Two gearboxes in a robot's wrist drive each have a pinion on a pair of angular contact bearings, 12 × 37 mm. This part holds the pair's outer rings in their bore.

Datum: the outer face of the bearing stack.
- The housing face lies 0.1 mm below the datum over a diameter of 55 mm. It has four M3 threads on a 45 mm circle.
- Only the outer ring may be touched: its face runs from 30 to 37 mm diameter.
- A gear wheel on the pinion turns above. Its 20 mm hub passes through the middle, and its 56 mm rim runs 3.5 mm over the datum.
- Peak thrust 6.2 kN, outward.
- Runs in grease.
- 3,000 a year.

There are 3.5 mm under the turning wheel, so the part is a flat ring 3 mm thick and its screws must be sunk. An M3 countersunk head needs 1.9 mm of depth, which fits.

The bore is 30 mm, so that the ring presses on the outer race alone and clears the wheel's hub by 5 mm all round. The outside is 54 mm, within the 55 mm recess. As the bearings stand 0.1 mm proud of the housing, the screws clamp them and not the casting.

Thrust acts at a mean radius of 16.75 mm and the screws at 22.5. That tips the ring's section with 6,200 × 5.75 / 2π = 5,700 N mm, or 315 MPa on 12 × 3 mm, and the bending between the screws comes on top. For half the ring, cut midway between screws, the levers are 15.91 mm to its two screws and 10.66 mm to its thrust: each cut bears 1,550 × (15.91 − 10.66) = 8,100 N mm, or 450 MPa, and some 600 MPa at the edge of the bore, where the ring is most tightly curved. Mild steel would yield, and so would soft-annealed alloy steel, so I choose 42CrMo4, quenched and tempered to a yield point of at least 650 MPa. It is turned from hollow bar in that state, then drilled and countersunk.

CAD program (CadQuery, mm):

```python
"""Pinion keeper."""

import cadquery as cq

CLEAR = {3: 3.4, 4: 4.5, 5: 5.5, 6: 6.6, 8: 9, 10: 11, 12: 13.5, 16: 18}  # ISO 273 medium, save for M16, which has 17.5 there
SUNK_HEAD = {3: (6.72, 2), 4: (8.96, 2.5), 5: (11.2, 3), 8: (17.92, 5)}  # ISO 10642: head, key
LEAD_IN = 0.5

PINION_SHOULDER, KEEPER_D, KEEPER_T, KEEPER_CIRCLE = 30, 54, 3, 45

keeper = (
    cq.Workplane("XY")
    .circle(KEEPER_D / 2)
    .circle(PINION_SHOULDER / 2)
    .extrude(KEEPER_T)
    .edges("%CIRCLE")
    .chamfer(LEAD_IN)
)

# screws
keeper = (
    keeper.faces(">Z")
    .workplane(origin=(0, 0, KEEPER_T))
    .polarArray(KEEPER_CIRCLE / 2, 45, 360, 4)
    .cskHole(CLEAR[3], SUNK_HEAD[3][0], 90)
)

result = keeper
```
